Needed: 100,000 a year of the lower lid for a small splash-proof servo, dropped and splashed in use. x runs from the case's centre, z up from the base.
- Meets an aluminium ring, 40 x 20 mm with R1.5 corners, at z = 7. The ring has a seat of 37.9 x 17.9 mm, 2.2 mm deep, and a gasket round it that needs a flat face.
- Must pass a 40.5 x 20.5 mm frame opening.
- Four screws at x = ±17.5, y = ±7.5: shank 1.8 mm, thread 2 mm, head 3.5 x 1.4 mm. Nothing may stand below the base. An O-ring of 1.8 x 0.5 mm seals each shank.
- The motor, 16 mm across at x = 9.15, reaches down to z = 3; its rear boss and tags reach z = 1.8.
- A 1 mm circuit board ends at x = 2.5; its underside is at z = 8.
- A rubber lead grommet, 5.6 mm wide, enters the end wall at x = -20, from z = 3.2 to the seam.
- Moulds have no slides.

The motor's rear boss and tags come down to 1.8 mm, so the floor can be 1.4 mm thick and still clear them by 0.4 mm. Glass-filled nylon is stiff enough at that thickness, and a two-plate mould makes the whole tray, since every feature opens up or down.

A 0.75 mm lip of 37.8 x 17.8 mm rises into the ring to z = 8.8. It centres the cover and keeps the gasket outside it. Under the board it is cut down to z = 8, which makes it the board's seat.

Screw heads sink into corner recesses 1.5 mm deep, so they end 0.1 mm short of the base's face. Above each head a 2.6 mm pocket squeezes the O-ring's 0.5 mm cord to 0.4 mm.

The grommet's notch is 5.2 mm wide and starts at z = 3.4, so it squeezes the rubber by 0.2 mm on each side and below. It is open at the top, so no slide is needed and the grommet drops in with its lead.

CAD program (CadQuery, mm):

```python
"""Bottom cover."""

import math
import cadquery as cq

CASE_L, CASE_W, CASE_R = 40, 20, 1.5
LOWER_SEAM = 7
DRAFT = 0.6  # degrees
INSIDE_R = 0.4  # between walls and floor
SCREW_X, SCREW_Y = 17.5, 7.5
SCREW_HOLE_D = 2.1
SCREW_SPOTS = [(sx * SCREW_X, sy * SCREW_Y) for sx in (-1, 1) for sy in (-1, 1)]
SPIGOT_L, SPIGOT_W, SPIGOT_R = 37.8, 17.8, 1.2  # the lip
GASKET_ROOM = 0.95
BREAK = 0.1
END_PLAY = 0.2  # from the board to the end of the ring's seat; the lip stops twice as far short
BOTTOM_REBATE = 2.2
BASE_CHAMFER = 1.1
RECESS_SIZE, RECESS_R, RECESS_H = 4.6, 1.8, 1.5
GATE_DIMPLE_D, GATE_D, GATE_SINK, GATE_PIP = 2, 1.2, 0.35, 0.15
BASE_FLOOR, BASE_LIP, BASE_BOSS_D = 1.4, 0.75, 4.2
RING_GROOVE_D = 2.6
RING_GROOVE_H = 0.7
NECK_W = 5.6
NECK_BOTTOM = 3.2
NECK_SQUEEZE = 0.2
BOARD_T = 1
BOARD_END_X = 2.5
BOARD_PLAY = 0.3
BOARD_Z = LOWER_SEAM + BOTTOM_REBATE - END_PLAY - BOARD_T


def level(z):
    return cq.Workplane("XY", origin=(0, 0, z))


def rounded_rect(length, width, radius):
    return cq.Sketch().rect(length, width).vertices().fillet(radius)


def four_squares(dx, dy, size, radius):
    """Rounded squares centred on the corners of a dx by dy rectangle."""
    square = rounded_rect(size, size, radius)
    return [
        square.moved(cq.Location(cq.Vector(sx * dx / 2, sy * dy / 2, 0)))
        for sx in (-1, 1)
        for sy in (-1, 1)
    ]


def corner_blocks(diameter):
    """A round boss on each case screw, squared out into its corner."""
    reach = CASE_R + diameter
    return four_squares(
        2 * SCREW_X - diameter + 2 * reach,
        2 * SCREW_Y - diameter + 2 * reach,
        2 * reach,
        diameter / 2,
    )


BASE_ROOM = (SPIGOT_L - 2 * BASE_LIP, SPIGOT_W - 2 * BASE_LIP)
LIP_TOP = LOWER_SEAM + BOTTOM_REBATE - 2 * END_PLAY


def bottom_cover_skin():
    """The tray's outside, up to the seam."""
    skin = (
        level(LOWER_SEAM)
        .placeSketch(rounded_rect(CASE_L, CASE_W, CASE_R))
        .extrude(-LOWER_SEAM, taper=DRAFT)
        .faces("<Z")
        .edges()
        .chamfer(BASE_CHAMFER)
    )
    recesses = level(0).placeSketch(*four_squares(CASE_L, CASE_W, 2 * RECESS_SIZE, RECESS_R)).extrude(RECESS_H)
    skin = skin.cut(recesses)
    groove = (
        cq.Workplane("XZ")
        .polyline(
            [
                (0, 0),
                (RING_GROOVE_D / 2 + BREAK, 0),
                (RING_GROOVE_D / 2, 2 * BREAK),
                (RING_GROOVE_D / 2, RING_GROOVE_H),
                (0, RING_GROOVE_H),
            ]
        )
        .close()
        .revolve(360, (0, 0, 0), (0, 1, 0))
    )
    for x, y in SCREW_SPOTS:
        skin = skin.cut(groove.translate((x, y, RECESS_H)))
    # a pip in a dimple; the gate itself is on the lip
    skin = skin.cut(level(0).circle(GATE_DIMPLE_D / 2).extrude(GATE_SINK))
    return skin.union(level(GATE_SINK - GATE_PIP).circle(GATE_D / 2).extrude(GATE_PIP))


def room_outline(z):
    """The room between the walls and the screw bosses, drawn in by the draft below the lip's top."""
    inset = (LIP_TOP - z) * math.tan(math.radians(DRAFT))
    x, y = BASE_ROOM[0] / 2 - inset, BASE_ROOM[1] / 2 - inset
    r = BASE_BOSS_D / 2 + inset
    boss_x, boss_y = SCREW_X - r, SCREW_Y - r
    mid_x, mid_y = SCREW_X - r * math.sqrt(0.5), SCREW_Y - r * math.sqrt(0.5)
    return (
        level(z)
        .moveTo(x, -boss_y)
        .lineTo(x, boss_y)
        .lineTo(SCREW_X, boss_y)
        .threePointArc((mid_x, mid_y), (boss_x, SCREW_Y))
        .lineTo(boss_x, y)
        .lineTo(-boss_x, y)
        .lineTo(-boss_x, SCREW_Y)
        .threePointArc((-mid_x, mid_y), (-SCREW_X, boss_y))
        .lineTo(-x, boss_y)
        .lineTo(-x, -boss_y)
        .lineTo(-SCREW_X, -boss_y)
        .threePointArc((-mid_x, -mid_y), (-boss_x, -SCREW_Y))
        .lineTo(-boss_x, -y)
        .lineTo(boss_x, -y)
        .lineTo(boss_x, -SCREW_Y)
        .threePointArc((mid_x, -mid_y), (SCREW_X, -boss_y))
        .close()
        .val()
    )


recess_walls = (
    level(0)
    .placeSketch(*four_squares(CASE_L, CASE_W, 2 * (RECESS_SIZE + BASE_LIP), RECESS_R + BASE_LIP))
    .extrude(RECESS_H + BASE_FLOOR)
)
room = (
    cq.Workplane(obj=cq.Solid.makeLoft([room_outline(LIP_TOP), room_outline(BASE_FLOOR)]))
    .cut(recess_walls)
    .faces("<Z")
    .edges()
    .fillet(INSIDE_R)
)

# the lip stands inside the gasket, and carries the board on its lower part
lip = (
    level(LOWER_SEAM)
    .placeSketch(rounded_rect(SPIGOT_L, SPIGOT_W, SPIGOT_R))
    .extrude(LIP_TOP - LOWER_SEAM)
    .faces(">Z")
    .edges()
    .chamfer(2 * BREAK)
)
screw_room = level(LOWER_SEAM + GASKET_ROOM).placeSketch(*corner_blocks(SCREW_HOLE_D)).extrude(BOTTOM_REBATE)
board = level(BOARD_Z).box(CASE_L, CASE_W, BOARD_T, centered=(True, True, False)).translate(
    (BOARD_END_X + BOARD_PLAY / 2 - CASE_L / 2, 0, 0)
)
# notch for the grommet
notch = (
    level(NECK_BOTTOM + NECK_SQUEEZE)
    .center(-CASE_L / 2, 0)
    .rect(CASE_L - BASE_ROOM[0] + 1, NECK_W - 2 * NECK_SQUEEZE)
    .extrude(LIP_TOP, taper=-DRAFT)
)
screw_holes = level(0).pushPoints(SCREW_SPOTS).circle(SCREW_HOLE_D / 2).extrude(LIP_TOP)

cover = (
    bottom_cover_skin()
    .union(lip)
    .cut(screw_room)
    .cut(board)
    .cut(room)
    .cut(notch)
    .cut(screw_holes)
)

result = cover
```
